The hinged lid of a laboratory tube furnace needs a front wall. It carries the handle and three latch catches, and cooling air rises behind it. Datum: outer face, middle of the length, tube's axis.

- Lid 1400 mm long; wall from 4 to 272 mm above the axis.
- Inside, a hot tray's lip begins 39 mm behind the outer face. The gap in front of it must stay at least half open for air.
- Slotted strips over that gap: M4 screws from below, 11 mm behind the face, at −610, −300, 10, 320 and 630 mm.
- Top covers: M4 screws 14 mm behind the face, at 0, ±216, ±252, ±468 and ±684 mm. The covers are earthed through these screws' threads.
- Catches at 0 and ±500 mm: two M4 screws each, 22 mm apart, 46 mm up; 1000 N pull each.
- Handle: M6 screws at ±90 mm, 128 mm up, into nuts in backing plates; 300 N.
- Ribs join it at ±75 and ±425 mm.
- 40 a year; tooling for the whole furnace is limited to €8,000.

A press tool for a 1400 mm wall would use up the tooling money, so this is 1.5 mm S235, laser cut and folded twice. It is welded to the lid's end walls and ribs, then powder coated with them. The threads of the cover nuts are masked from the powder, or the covers could lose their earth.

Both long edges fold inward and stiffen the sheet between ribs. The lower fold is 18 mm deep: enough for the strips' screws, while 21 mm of the 39 mm stays open for air. The upper fold is 25 mm and carries the covers.

An M4 thread cut in this sheet would have two turns (1.5/0.7). The strip, cover and catch holes are therefore 5.4 mm, for pressed-in nuts. In the lower fold they begin 8.3 mm behind the face, well clear of the bend's 3 mm outer radius, so they can be cut in the flat without being pulled out of shape.

The handle's two holes are 8.7 mm. They lie 15 mm outside the middle ribs, which stiffen the wall there.

The part in FreeCAD (millimetres):

```python
"""Lid front wall."""

import FreeCAD as App
import Part
from FreeCAD import Vector

SIDES = (-1, 1)
SKIN = 1.5
CLINCH_HOLE = {4: 5.4, 5: 6.4, 6: 8.7}
BODY_L, BODY_W, LID_H, SPLIT_GAP = 1400, 460, 268, 8
RIM_Z = SPLIT_GAP / 2  # each shell's rim, from the tube's axis
RIM = 18
LID_FLANGE = 25
COVER_PITCH = 468
COVER_SCREW_X, COVER_SCREW_Y = (-216, 0, 216), BODY_W / 2 - 14
COVER_SCREW_ROW = [k * COVER_PITCH + x for k in (-1, 0, 1) for x in COVER_SCREW_X]
LATCH_X = (-500, 0, 500)
LATCH_DROP = 22  # the lever's pivot under the tube's axis
CATCH_SCREWS = [(68, j * 11) for j in SIDES]
HANDLE_UP = 128
HANDLE_HOLES = 180
STRIP_SCREW_X, STRIP_SCREW_Y = (-610, -300, 10, 320, 630), BODY_W / 2 - 11  # off centre, so that the two halves' screw heads miss each other


def drill(shape, spots, d, depth, axis):
    """Round holes along axis at spots, reaching depth to both sides of them."""
    return shape.cut([Part.makeCylinder(d / 2, 2 * depth, spot - axis * depth, axis) for spot in spots])


def round_folds(shape, spots, radius):
    """Fillets on the lengthwise edges that pass through spots (y, z)."""
    middles = [Vector(0, y, z) for y, z in spots]
    edges = [e for e in shape.Edges if any(e.CenterOfMass.distanceToPoint(m) < 0.01 for m in middles)]
    return shape.makeFillet(radius, edges)


def long_wall():
    """Its outer face is y = 0, the tube's height z = 0, and its folds point to +y."""
    near, far = RIM_Z, RIM_Z + LID_H
    section = [
        (RIM, near), (0, near), (0, far), (LID_FLANGE, far),
        (LID_FLANGE, far - SKIN), (SKIN, far - SKIN), (SKIN, near + SKIN), (RIM, near + SKIN),
    ]
    points = [Vector(-BODY_L / 2, y, z) for y, z in section]
    wall = Part.Face(Part.makePolygon(points + points[:1])).extrude(Vector(BODY_L, 0, 0))
    wall = round_folds(wall, [(SKIN, near + SKIN), (SKIN, far - SKIN)], SKIN)
    wall = round_folds(wall, [(0, near), (0, far)], 2 * SKIN)

    up = Vector(0, 0, 1)
    wall = drill(wall, [Vector(x, BODY_W / 2 - STRIP_SCREW_Y, near) for x in STRIP_SCREW_X], CLINCH_HOLE[4], 2 * SKIN, up)
    return drill(wall, [Vector(x, BODY_W / 2 - COVER_SCREW_Y, far) for x in COVER_SCREW_ROW], CLINCH_HOLE[4], 2 * SKIN, up)


wall = long_wall()
inward = Vector(0, 1, 0)
catch_spots = [Vector(x + across, 0, up - LATCH_DROP) for x in LATCH_X for up, across in CATCH_SCREWS]
wall = drill(wall, catch_spots, CLINCH_HOLE[4], 2 * SKIN, inward)
wall = drill(wall, [Vector(i * HANDLE_HOLES / 2, 0, HANDLE_UP) for i in SIDES], CLINCH_HOLE[6], 2 * SKIN, inward)

result = wall
Part.show(result)
```
